The moving end of a small cable chain needs carrying above a beam, on the camera head that travels along it. You are designing that support, 60 a year, one to each machine.

Heights are from the beam's middle, depths from the rear face of the head's plate. The plate has two M4 threads, 10 mm either side of the head's middle, at 72 mm height. The chain's end bracket is 20 mm wide. Its underside must sit at 96 mm height, centred 40 mm behind the plate. It is held by two M3 screws, 3 and 13 mm to one side of the head's middle, and its base spans from 2 mm on the other side to 19 mm. The chain's lower run lies on the beam, up to 36 mm height, and must pass freely beneath.

In a hard stop the chain and its cables pull with about 25 N along the beam.

Two faces at right angles, one against the plate and one under the chain, make an L: a single strip, laser-cut, bent once and zinc plated. The upright runs from 60 to 96 mm, well above the chain's lower run. The flat top reaches 50 mm back, so the bracket, which ends at 50 mm, is supported over its full width.

A width of 40 mm takes the bracket's base, which runs out to 19 mm, and the two screws 20 mm apart. The upright has 4.5 mm clearance holes for the plate's M4 threads.

In the top are two M3 threads. The 3.42 mm sheet gives them nearly seven turns, so no nuts are needed under the arm. The 25 N act about 38 mm behind the upright and twist it with 0.96 N m. That makes 3·960/(40·3.42²) = 6 MPa, so the thickness serves threads and stiffness more than strength.

CAD program (OpenSCAD, mm):

```openscad
// Chain arm. Carries the X chain's moving end.

$fn = 96;
eps = 0.01;

CLEAR_M4 = 4.5;  // ISO 273
PROFILE = 40;
HALF = PROFILE / 2;
GROOVE_OFF = 10;  // grooves and cores of the slot 5 profiles, from the middle
STRAP = 3.42;  // bent brackets
BEND_R = 4;
X_POSE = 110;
CARRIAGE_TOP = 50;
BEAM_REAR = 130;
HEAD_Y = BEAM_REAR - CARRIAGE_TOP;
X_CHAIN_RADIUS = 38;
X_CHAIN_MOVING = X_POSE + 20;  // its end pivot
CHAIN_SCREWS = [7, 17];
CHAIN_THREAD = 3;
X_CHAIN_Y = BEAM_REAR - GROOVE_OFF;
ARM_TOP = HALF + 2 * X_CHAIN_RADIUS;  // above the beam's middle
ARM_WIDE = 40;
ARM_FOOT = 60;
ARM_SCREWS = [[-10, 72], [10, 72]];

// Points of the bend, from the upright to the flat.
function bend(r) =
    let (c = BEND_R + STRAP, n = $fn / 4)
    [for (i = [0 : n]) let (a = 180 - 90 * i / n)
        [c + r * cos(a), ARM_TOP - c + r * sin(a)]];

function reversed(points) = [for (i = [len(points) - 1 : -1 : 0]) points[i]];

module outline() {
    polygon(concat(
        [[0, ARM_FOOT]],
        bend(BEND_R + STRAP),
        [[CARRIAGE_TOP, ARM_TOP], [CARRIAGE_TOP, ARM_TOP - STRAP]],
        reversed(bend(BEND_R)),
        [[STRAP, ARM_FOOT]]
    ));
}

difference() {
    rotate([90, 0, 90])
        linear_extrude(ARM_WIDE, center = true)
            outline();

    for (p = ARM_SCREWS)
        translate([p[0], -eps, p[1]])
            rotate([-90, 0, 0])
                cylinder(h = STRAP + 2 * eps, d = CLEAR_M4);

    for (back = CHAIN_SCREWS)
        translate([X_CHAIN_MOVING - X_POSE - back, X_CHAIN_Y - HEAD_Y, ARM_TOP - STRAP - eps])
            cylinder(h = STRAP + 2 * eps, d = CHAIN_THREAD);
}
```
